Design the front of a prosthetic foot, which passes the ground's push to two steel rods; we need 200 a year. X runs to the toe and Z up, from the floor under the ankle axis. The rods are 14 mm across, lie at Y ±20.75 and Z 20, and run forward from a bracket whose front face is at X 47 to X 124.5. The worst load is 1,335 N upward at X 150.

With the toe raised 20 degrees, the shank's chin, 26 mm wide, dips into the back of the part: its front edge comes to X 65, Z 16 and its lowest edge to X 48, Z 10. A cosmetic shell surrounds the part and leaves room to X 185 and from Y −35 to +40, 46 mm high at X 90 and falling to 22 mm at X 170. Expect water, grit and sweat.

The part needs a foot's outline, a light inside and two long bores, at 200 a year. PA12 printed from powder gives all three without a mould.

- **Bores:** 14.25 mm, which leaves about 0.12 mm all round the rods for epoxy. A printed bore can come out 0.3 mm tight, so both are reamed to 14.25 mm before the rods go in. Sleeves of 19 mm surround them, with a 2.5 mm rib under each.
- **Grip:** the nylon closes round each rod over about 53 mm; behind about X 72 the hollow leaves the bores' inner sides open. With the load 52 mm ahead of the middle of that length, the pressure peaks near 667 / (14 x 53) x (1 + 6 x 52 / 53) = 6.2 MPa.
- **Back:** a hollow with its floor at Z 7 leans 20 degrees forward, as the chin does with the toe raised. The chin's lowest edge clears the floor by about 3 mm.
- **Inside:** the toe is hollow over a 3.5 mm sole. The middle room opens into the hollow at the back, and a window in each rib joins the outer rooms to it, so loose powder can get out.
- **Outline:** 67.6 mm wide, ending at X 168.2, inside the shell's room.

The model, in FreeCAD:

```python
"""Forefoot."""

import math
import FreeCAD as App
import Part
from FreeCAD import Vector

ANKLE_RANGE = 20  # each way
BRACKET_HALF = 29.2
EAR_IN = 12.3
FORE_ROD_D, FORE_ROD_Y, FORE_ROD_Z, FORE_ROD_X, FORE_ROD_L = 14, (EAR_IN + BRACKET_HALF) / 2, 20, 24.5, 100
BOND = 0.25  # epoxy gap on the diameter of the rods
FORE_SOLE = 3.5
FORE_SECTION = [(-26.8, FORE_SOLE), (31.5, FORE_SOLE), (35.8, 9, 8), (35.8, 26.3, 9), (23.6, 28.8, 5), (19.5, 50), (-15, 50), (-21.2, 28.8, 5), (-31.8, 26.6, 7), (-31.8, 9, 8)]
FORE_TOP = [(40, -5), (180, -5), (180, 13.4), (90, 41.4, 50), (40, 41.4)]
FORE_ENDS = [(48, 0), (159, 0), (168.2, 9, 7), (168.2, 17.1, 6.5), (160, 19.7), (160, 50), (81, 50), (75, 38, 10), (66, 27.6, 12), (48, 25.5)]
FORE_WING = [(45, 0), (48, 0), (52.5, 21.5, 5), (64, 28), (45, 28)]
FORE_PLAN = [(48.5, -32.5), (150, -32.5, 25), (170, -21), (170, 19), (146, 36.5, 30), (61, 36.5, 12), (48.5, 31.5)]
FORE_HOLLOW = [(20, -24), (57, -24, 12), (71.5, -6, 16), (71.5, 8, 16), (57, 27, 12), (20, 27)]
FORE_WAIST = [(44, 3.6), (68, 1.9), (92, -0.3)]  # x, and how far the inner side draws in there; at the back it leaves a wall that prints beside the rod
FORE_FLOOR = 7
FORE_EDGE_R = 4
TOE_SHOULDER_R = 10
TOE_EDGE_R = 1.5
TOE_FLUTE = (14, 1.3, 7)  # a step beside each shoulder: width, depth, radius
FORE_POCKET = [(60, FORE_FLOOR), (159, FORE_FLOOR, 3), (159, 16.5, 3), (90, 37.7, 45), (82, 37.7, 3), (74, 31), (60, 31)]  # side outline of the rooms inside, in x and z
FORE_POCKET_HALF, FORE_SLEEVE_D = 10.5, 19
FORE_TOE_ROOM = [(76, -25.5, 3), (141, -26.5, 20), (160, -20, 3), (160, 20, 3), (141, 30.5, 20), (76, 32.5, 3)]

XY = App.Placement()
XZ = App.Placement(Vector(0, 0, 0), App.Rotation(Vector(1, 0, 0), 90))  # normal -y
YZ = App.Placement(Vector(0, 0, 0), App.Rotation(Vector(1, 1, 1), 120))  # normal +x


def rounded(points):
    """A face through an outline's corners, each with its radius."""
    corners = [Vector(p[0], p[1], 0) for p in points]
    edges, ends = [], []
    for k, p in enumerate(points):
        at, radius = corners[k], p[2] if len(p) > 2 else 0
        back, on = (corners[k - 1] - at).normalize(), (corners[(k + 1) % len(points)] - at).normalize()
        half = back.getAngle(on) / 2
        if radius and half < math.pi / 2 - 1e-4:
            reach = radius / math.tan(half)
            crest = at + (back + on).normalize() * (radius / math.sin(half) - radius)
            ends.append((at + back * reach, crest, at + on * reach))
        else:
            ends.append((at, None, at))
    for (start, crest, end), after in zip(ends, ends[1:] + ends[:1]):
        if crest is not None:
            edges.append(Part.Arc(start, crest, end).toShape())
        if (after[0] - end).Length > 1e-6:
            edges.append(Part.LineSegment(end, after[0]).toShape())
    return Part.Face(Part.Wire(edges))


def oblong(u0, v0, u1, v1, radius=0):
    return [(u0, v0, radius), (u1, v0, radius), (u1, v1, radius), (u0, v1, radius)]


def prism(points, plane, start, end):
    """An outline drawn out along the plane's normal."""
    face = rounded(points)
    face.Placement = plane * App.Placement(Vector(0, 0, start), App.Rotation())
    return face.extrude(plane.Rotation.multVec(Vector(0, 0, end - start)))


def normal(face):
    """The normal at the middle of a face."""
    u0, u1, v0, v1 = face.ParameterRange
    return face.normalAt((u0 + u1) / 2, (v0 + v1) / 2)


def between(shape, one, other):
    """The edges at which faces of one kind meet faces of another."""
    first = [edge for face in shape.Faces if one(face) for edge in face.Edges]
    return [edge for face in shape.Faces if other(face) for edge in face.Edges if any(edge.isSame(e) for e in first)]


SIDES = (-1, 1)

forefoot = prism(FORE_SECTION, YZ, 44, 172)
forefoot = forefoot.common(prism(FORE_TOP, XZ, -40, 40)).removeSplitter()
instep = lambda f: abs(normal(f).z) > 0.9 and abs(f.CenterOfMass.y) < 10 and f.CenterOfMass.z > 10
forefoot = forefoot.makeFillet(FORE_EDGE_R, between(forefoot, instep, lambda f: abs(f.CenterOfMass.y) > 10))
(x0, z0), (x1, z1, _) = FORE_TOP[2:4]
slope = App.Placement(Vector(x0, 0, z0), App.Rotation(Vector(0, 1, 0), Vector(z1 - z0, 0, x0 - x1), Vector(x0 - x1, 0, z0 - z1), "ZXY"))
forefoot = forefoot.common(prism(oblong(FORE_SECTION[-1][0] - 0.3, -70, FORE_SECTION[2][0] + 0.3, 0.3, TOE_SHOULDER_R), slope, -150, 10))
forefoot = forefoot.common(prism(FORE_ENDS, XZ, -40, 40))
forefoot = forefoot.common(prism(FORE_PLAN, XY, 0, 50)).removeSplitter()
facet = lambda f: abs(normal(f).z) < 0.01 and f.CenterOfMass.x > 135 and 0.05 < abs(normal(f).x) < 0.95
forefoot = forefoot.makeFillet(TOE_EDGE_R, between(forefoot, facet, lambda f: not facet(f)))
width, depth, radius = TOE_FLUTE
for y in (FORE_SECTION[-1][0], FORE_SECTION[2][0]):
    forefoot = forefoot.cut(prism(oblong(y - width, -depth, y + width, 20, radius), slope, -70, 10))
forefoot = forefoot.cut(prism(FORE_WING, XZ, 15, 40))

(side, high, upper_r), (_, low, lower_r) = FORE_SECTION[-2:]
sections = []
for x, inset in FORE_WAIST:
    face = rounded([(side + 6 - 0.9 * inset, FORE_SOLE - 1.1), (side, low, lower_r), (side, high + 0.2 * inset + 0.2, upper_r), (side + 6.5, high + 0.2 * inset + 1.9),
                    (side + 6.5, 35), (-45, 35), (-45, FORE_SOLE - 1.1)])
    face.Placement = App.Placement(Vector(x, inset, 0), YZ.Rotation)
    sections.append(face.OuterWire)
waist = Part.makeLoft(sections, True, False)
forefoot = forefoot.cut(waist)

# the hollow leans as the shank's chin does with the toe raised
hollow = rounded(FORE_HOLLOW)
hollow.translate(Vector(0, 0, FORE_FLOOR))
lean = math.radians(ANKLE_RANGE)
forefoot = forefoot.cut(hollow.extrude(Vector(math.sin(lean), 0, math.cos(lean)) * 45))

# hollow inside, but for the sleeves of the rods and a rib under each
rooms = prism(FORE_POCKET, XZ, -40, 40).common(prism(FORE_TOE_ROOM, XY, 0, FORE_ROD_Z + 3))
for side in SIDES:
    rooms = rooms.cut(Part.makeCylinder(FORE_SLEEVE_D / 2, FORE_ROD_L + 2.5, Vector(FORE_ROD_X, side * FORE_ROD_Y, FORE_ROD_Z), Vector(1, 0, 0)))
    rib = prism(oblong(50, 0, 156, 30), XZ, side * (FORE_ROD_Y - 3), side * (FORE_ROD_Y - 0.5))
    rooms = rooms.cut(rib.cut(prism(oblong(134, 10, 146, 16, 2.9), XZ, -40, 40)))
rooms = rooms.fuse(prism(FORE_POCKET, XZ, -FORE_POCKET_HALF, FORE_POCKET_HALF)).removeSplitter()
forefoot = forefoot.cut(rooms)
for side in SIDES:
    forefoot = forefoot.cut(Part.makeCylinder((FORE_ROD_D + BOND) / 2, FORE_ROD_L, Vector(FORE_ROD_X, side * FORE_ROD_Y, FORE_ROD_Z), Vector(1, 0, 0)))

result = forefoot.removeSplitter()
Part.show(result)
```
